The top of a drone's outrunner motor joins magnets, shaft and propeller hub. Heights are from the magnet ring's top face, on the rotor's axis.

- Magnet ring: 88 mm outside, 85 inside, to be glued on concentrically. The magnets in it, 81 inside, begin 2 below its top face.
- Shaft: 12 mm press seat from 0 to 8, with an 18 mm head above 8. A bearing's inner ring, 17.1 across, supports the part at 0.
- Hub: seats at 8; four M4 screws on a 22 mm square reach 6 mm down. Under it the heads of two blade pivots, 14 across and 32 from the axis, reach down to 6.5.
- Standing parts below: a bearing tube, 36 across, up to 0; coils up to 0.5, between radii 29 and 38.
- Cooling air rises through the coils and must get out.
- Loads: 190 N of upward thrust and 7 N m, at up to 4,000 rpm.
- Rain, dust and spray mist.
- 8,000 a year.

Thrust goes from the hub screws into the boss and up against the shaft's head, so only the middle needs thickness. The rim carries the magnets and their 7 N m, which is 175 N at a radius of 40.

I die cast it in A380 and turn the underside, so that shaft bore and magnet seat run true. A spigot of 84.96 mm enters the ring by 1.5 and centres it for the glue. The boss is 40 across and gives the M4 screws 6.5 mm of thread. Underneath, it touches the bearing only on a ring 16.4 across, inside the inner race, and stands 1.5 clear of the bearing tube.

From the boss a web about 2.5 thick runs over the coils. Twelve notches, each as wide as the 14.3 mm cutter, open web and rim together, so the turning bell flings the air outward. The spokes between them are 6.4 mm at their narrowest. The top is faced in the same set-up, as the hub seats there.

CAD program (build123d, mm):

```python
"""Bell. The magnet ring's top face lies on z = 46."""

from build123d import *

STOCK = 0.5  # left on cast faces that are machined
POD_D = 88
BEARING_TOP = 46
BEARING_ID = 12
YOKE_BORE = 85
BELL_SPIGOT = 1.5
BELL_RIM, BELL_TOP, BELL_BOSS_D, BELL_WALL = 50, 54, 40, 2.5
VENTS, VENT_R, VENT_W, VENT_FLOOR = 12, 40, 14.287, 47  # notches in the bell's rim, which fling the cooling air out
HUB_SCREW_AT = 11


def square(half):
    return [(half, half), (-half, half), (-half, -half), (half, -half)]


def turn(corners, axis=Axis.Z, mode=Mode.ADD):
    """Revolves a half section: corners are (radius, place along the axis)."""
    with BuildSketch(Plane.XZ) as half:
        Polygon(*[(r, s) if axis.direction.Z else (s, r) for r, s in corners], align=None)
    return revolve(half.sketch, axis, mode=mode)


def bell_profile(stock=0):
    """Half section of the bell, from the shaft over the top and back underneath."""
    bore, rim, boss, seat = BEARING_ID / 2, POD_D / 2, BELL_BOSS_D / 2, YOKE_BORE / 2 - 0.02
    top = [(bore - stock, BELL_TOP + stock), (boss - 1.5 * stock, BELL_TOP + stock), (boss + 4, BELL_TOP - 2.6), (rim - 3, BELL_RIM), (rim - 0.2, BELL_RIM - 2), (rim, BEARING_TOP - stock)]
    under = [(seat + 1.5 * stock, BEARING_TOP - stock), (seat + stock, BEARING_TOP - BELL_SPIGOT), (seat - 2, BEARING_TOP - BELL_SPIGOT), (seat - 2.6, BELL_RIM - BELL_WALL), (boss + 2, BELL_TOP - 2.6 - BELL_WALL), (boss, BEARING_TOP + 1.5),
             (bore + 2.6, BEARING_TOP + 1.5), (bore + 2.2, BEARING_TOP - stock), (bore - 2 * stock, BEARING_TOP - stock)]
    return top + under


cast = False

with BuildPart() as bell:
    turn(bell_profile(STOCK * cast))
    fillet(bell.edges().filter_by(GeomType.CIRCLE).filter_by_position(Axis.Z, BEARING_TOP + 1, BELL_RIM - BELL_WALL + 0.1), 0.8)  # under the web
    if not cast:
        with Locations(*square(HUB_SCREW_AT)):
            Hole(4 / 2)
        with BuildSketch(Plane.XY.offset(BELL_TOP)):
            with PolarLocations(VENT_R + VENT_W / 2, VENTS):
                SlotCenterToCenter(VENT_W, VENT_W)
        extrude(amount=VENT_FLOOR - BELL_TOP, mode=Mode.SUBTRACT)

result = bell.part
```
